Please design the seal between a robot joint's housing and its plastic cap. It keeps dust and splashing coolant off the electronics (IP54).

The housing is a Ø116 cylinder, cut off by a plane tilted 21° from square. Its rim is 2 to 3 mm wide with a small inner chamfer. The cap has a matching rebate, Ø116.8 outside when seen along the cylinder, and its inner wall begins at Ø112.6. Once the cap's four M3 screws are home, 1.35 mm remains between rim and rebate floor, measured square to the rim. The cap is thin and must not bow between its screws.

Inside, keep clear of a Ø107 circuit board, seen along the cylinder. The joint is opened for service, so the seal must be easy to lay in by hand. We need 3,000 a year.

The rim is a tilted cut through a cylinder, so the seal is an ellipse: 116 mm across and 116/cos 21° = 124.3 mm long. Cut to that shape, it lies flat on the rim without being stretched.

Soft foam suits a thin cap on four screws, because it closes the gap at low pressure. The sheet is 2 mm thick and is squeezed to 1.35 mm, about a third. That takes up small errors of the cast rim and the moulded cap. The foam must be closed-cell, of nitrile rubber (NBR): at this squeeze, open cells would still soak up coolant and pass it inside.

Only about 1.7 mm of width is pressed between rim and cap. A ring that narrow would be limp to handle, so I make it 3 mm wide and let the inner edge overhang. It still ends at Ø110 across, clear of the board.

A flat outline in foam needs only a steel-rule die, which is cheap at this volume.

The part in CadQuery (millimetres):

```python
"""Large gasket."""

import math
import cadquery as cq

RIM_SLANT = 21
GASKET_THICK = 2
GASKET_WIDE = 3

r = 58
stretch = 1 / math.cos(math.radians(RIM_SLANT))

result = (
    cq.Workplane("XY")
    .ellipse(r * stretch, r)
    .ellipse((r - GASKET_WIDE) * stretch, r - GASKET_WIDE)
    .extrude(GASKET_THICK)
)
```
